Please close the top of a hard steel air cowl. The cowl is a U of 6 mm plate, seen from above 172 mm wide and 64 deep, with outer corners of 30 mm radius. Its open side faces the vehicle's flat rear armour. This piece keeps out rain and rounds that come in at a shallow angle from above, and it stiffens the U.

Take the cowl's upper edge as datum. The lid's skirt hangs 11 mm above it and reaches 18 mm out over it from the armour. The cowl is pulled straight back by hand for changing a filter, so nothing may catch on the skirt or the armour. It will be welded and then coated together with the cowl, and it lives outdoors. We make 60 vehicles a year with one each.

The main choice is whether the roof sits inside the U or on its edge. On the edge, it can be welded from outside where the torch reaches, and it takes no height from the air passage.

So I lay it on top and draw its outline 3 mm inside the cowl's outer face: 166 mm wide and 61 deep, with 27 mm corners. That rests on half of the 6 mm edge and leaves the other half as a ledge for the fillet weld. The straight side ends flush with the cowl's legs at the armour.

It is 6 mm thick, of 450 HB wear steel like hard armour, which leaves 5 mm under the skirt when the cowl is drawn back. The shape is flat, so the laser finishes it. It is warmed dry before the weld.

CAD program (build123d, mm):

```python
"""Baffle roof."""

from build123d import *

ARMOUR = 6
HARD_BEND = 24
BAFFLE_W = 172
BAFFLE_DEEP = 64


def outline(points):
    """A polygon; a corner given as (x, y, radius) is rounded."""
    with BuildSketch() as shape:
        Polygon(*[p[:2] for p in points], align=None)
        for p in points:
            if len(p) == 3:
                fillet(shape.vertices().sort_by_distance((p[0], p[1], 0))[0], p[2])
    return shape.sketch


def channel_end(width, deep, inset):
    """The outline of a plate that closes such a U, so far inside its outer face. Its open side lies on y = 0."""
    half, corner = width / 2 - inset, HARD_BEND + ARMOUR - inset
    return outline([(-half, 0), (half, 0), (half, deep - inset, corner), (-half, deep - inset, corner)])


with BuildPart() as roof:
    extrude(channel_end(BAFFLE_W, BAFFLE_DEEP, ARMOUR / 2), ARMOUR, (0, 0, 1))  # it leaves half the baffle's edge free for the weld

result = roof.part
```
